Corner upright for the frame of a bench-top machine, 430 mm square. Four per machine, 200 a year.

- Heights count from the post's lower end. The lid rests at 775 mm.
- Cross members, 30 mm square with an M8 thread in the middle of each end, meet it on two adjacent sides. Those running left to right are centred at 15, 450, 480, 614 (front only) and 760 mm; those running front to back at 15, 300, 450, 480 and 760 mm.
- Members must be able to slide down into place after the posts stand.
- Cover panels and hinges are screwed to the two outer faces at heights that may still change.
- A foot plate and floor, 10 mm together, are held from below by an M8 x 20 screw on the post's axis.
- A deck plate leaves 31 x 31 mm at each corner.
- Load: 160 N down, when the machine rocks on two feet.

Panels at heights that may change, and members that slide in late, both call for a continuous slot, so I saw the post from 30 x 30 slotted profile in 6063-T6, 775 mm long. It fits the deck's 31 mm corner.

Each member carries an M8 button screw in its end. The 14 mm head runs in the 16.5 mm wide room behind the slot's 2.1 mm lips. To tighten it, a 5 mm key must reach the head from the far side, so a 6 mm hole goes right through the post in line with every member. Because they go through, and all posts get the front's extra hole, one post serves all four corners.

The profile's 6.8 mm core is tapped M8 for 12 mm at the foot. The screw enters 10 mm, and the thread ends where the lowest key hole begins. The section is about 317 mm², so 160 N gives 0.5 MPa; stiffness and joints set the size, not strength.

CAD program (FreeCAD, mm):

```python
"""Post."""

import FreeCAD as App
import Part
from FreeCAD import Vector

RIGHT = Vector(1, 0, 0)
BACK = Vector(0, 1, 0)
UP = Vector(0, 0, 1)
CORE = {3: 2.5, 4: 3.3, 5: 4.2, 6: 5, 8: 6.8, 12: 10.2}  # tap drills
BAR = 30  # slotted profile 30 x 30, slot 8
BASE, TOP = 55, 830  # the posts' ends
SLOT, LIP, SLOT_ROOM, SLOT_WALL, SLOT_DEPTH = 8.2, 2.1, 16.5, 5.6, 9.2
BAR_ROUND, BAR_VOID, BAR_VOID_AT = 2, 3.8, 11.5  # hollow corners
Z_BOTTOM, Z_RAIL, Z_DECK_BAR, Z_SILL, Z_BROW, Z_TOP = 70, 355, 505, 535, 669, 815  # middles of the cross members
LEVELS_ACROSS = (Z_BOTTOM, Z_DECK_BAR, Z_SILL, Z_BROW, Z_TOP)
LEVELS_DEEP = (Z_BOTTOM, Z_RAIL, Z_DECK_BAR, Z_SILL, Z_TOP)
KEY_HOLE = 6  # for the key that tightens a member's end screw
POST_THREAD = 12


def holes(shape, points, way, d, depth):
    """Cut round holes that start at the points and run the given way."""
    return shape.cut([Part.makeCylinder(d / 2, depth, Vector(*p), way) for p in points])


def profile_section():
    """Slotted profile 30 x 30, slot 8, with a core that taps to M8."""
    face, floor_w = BAR / 2, SLOT_ROOM / 2 - (SLOT_DEPTH - SLOT_WALL)
    half_slot = [(face, SLOT / 2), (face - LIP, SLOT / 2), (face - LIP, SLOT_ROOM / 2), (face - SLOT_WALL, SLOT_ROOM / 2), (face - SLOT_DEPTH, floor_w)]
    flat = face - BAR_ROUND  # where the corner rounds start
    mid = flat + BAR_ROUND * 0.5 ** 0.5
    side = [(face, -flat), *[(x, -y) for x, y in half_slot], *half_slot[::-1], (face, flat)]

    edges, voids = [], []
    for i in range(4):
        turn = App.Rotation(UP, 90 * i)
        points = [turn.multVec(Vector(x, y, 0)) for x, y in side]
        edges += Part.makePolygon(points).Edges
        corner = [turn.multVec(Vector(x, y, 0)) for x, y in ((face, flat), (mid, mid), (flat, face))]
        edges.append(Part.Arc(*corner).toShape())

        low, high = BAR_VOID_AT - BAR_VOID / 2, BAR_VOID_AT + BAR_VOID / 2
        square = [(low, low), (high, low), (high, high), (low, high), (low, low)]
        voids.append(Part.makePolygon([turn.multVec(Vector(x, y, 0)) for x, y in square]))

    outline = Part.Wire(edges)
    core = Part.Wire(Part.makeCircle(CORE[8] / 2))
    return Part.makeFace([outline, *voids, core], "Part::FaceMakerBullseye")


post = profile_section().extrude(UP * (TOP - BASE))
post = holes(post, [(-BAR / 2, 0, z - BASE) for z in LEVELS_ACROSS], RIGHT, KEY_HOLE, BAR)
post = holes(post, [(0, -BAR / 2, z - BASE) for z in LEVELS_DEEP], BACK, KEY_HOLE, BAR)
post = holes(post, [(0, 0, 0)], UP, 8, POST_THREAD)  # M8 for the foot plate

result = post
Part.show(result)
```
